- A horizontal boring mill's saddle travels 1,092 mm along its bed at up to 3.2 m/min. A conduit, 21 mm outside, and an 8 mm oil hose hang from it in loops. This part lies beside the bed and catches them.
- Two steel arms stand out from the bed. Their facing sides are upright, 50 mm high and 1,280 mm apart, with bends of 6 mm outside radius along the lower edges. Each arm is 472 mm long.
- Measured from the arms' outer ends, the conduit is anchored 100 mm in and the hose 160 mm in. Both anchors lie 95 mm from the arm at the column end.
- The hose leaves the saddle in line with its anchor, the conduit 95 mm beyond the arms' outer ends. With the saddle at the column end of its travel, the conduit leaves it 245 mm past the facing side of the other arm.
- The foundation is at least 5 mm below the arms.
- It carries only the lines' weight and drag, among iron chips and oil.
- 20 a year.

Two moving lines need a smooth floor, sides that keep them in, and one fixed point each.

- **Form:** a channel folded from 3 mm S235, 330 mm wide and 34 mm high. It is laser cut and bent, so 20 a year need no die. The 31 mm inside depth holds the 21 mm conduit with 10 mm to spare.
- **Ends:** it is 1,280 mm long, so its square ends meet the arms' sides and are welded there. The underside sits 6 mm above that of the arms, where their bends end and the sides are flat.
- **Anchors:** each is a pair of 12 x 4 mm slots with an 8 mm bridge between them. A cable tie goes round the bridge, so no clip or screw stands in the trough. The slots are cut with the blank.
- **Spacing:** the anchors are 60 mm apart, which leaves 60 - 10.5 - 4 = 45.5 mm between conduit and hose, so the loops don't rub there.
- **Width:** set by the conduit, which leaves the saddle 95 mm beyond the ends of the 472 mm arms. A trough 200 mm wide, flush with those ends, misses it: over the last 245 mm of travel toward the column the conduit falls beside the trough and rubs on the outer side's edge. So the outer side stands 130 mm further out, which leaves 130 - 3 - 95 - 10.5 = 21.5 mm between the hanging conduit and the side.
- **Arms:** they must reach as far as the trough, so their designer is asked to lengthen them by 130 mm, from 472 to 602 mm. The anchors keep their places beside the bed, which are 230 and 290 mm in from the longer arms' ends.
- **Finish:** paint.

The model, in CadQuery:

```python
"""Cable trough. The arms' outer ends lie at x = -1120 and their undersides at z = 5; y points to the column."""

import cadquery as cq

# The outer side stands beyond the conduit, which hangs from the saddle at x = -1085
TRAY_X, TRAY_Z, TRAY_ARMS_Y, TRAY_ARM_W, TROUGH_W = -1120, (5, 55), (-650, 800), 170, 330


def inset(span, by):
    return (span[0] + by, span[1] - by)


TRAY_TIE, HOSE_TIE = ((TRAY_X + inward, 620) for inward in (230, 290))


def tie_slots(at, z):
    """A bridge along y in a sheet, for a cable tie."""
    return (
        cq.Workplane("XY", origin=(*at, z))
        .pushPoints([(-6, 0), (6, 0)])
        .rect(4, 12)
        .extrude(5, both=True)
        .edges("|Z")
        .fillet(1.9)
    )


floor = TRAY_Z[0] + 6
t = 3
height = TRAY_Z[1] - 10 - floor
y0, y1 = inset(TRAY_ARMS_Y, TRAY_ARM_W / 2)

inside = (
    cq.Workplane("XY", origin=(TRAY_X + t, y0, floor + t))
    .box(TROUGH_W - 2 * t, y1 - y0, height - t, centered=False)
    .edges("|Y and <Z")
    .fillet(t)
)
trough = (
    cq.Workplane("XY", origin=(TRAY_X, y0, floor))
    .box(TROUGH_W, y1 - y0, height, centered=False)
    .edges("|Y and <Z")
    .fillet(2 * t)
    .cut(inside)
)
for at in (TRAY_TIE, HOSE_TIE):
    trough = trough.cut(tie_slots(at, floor))

result = trough
```
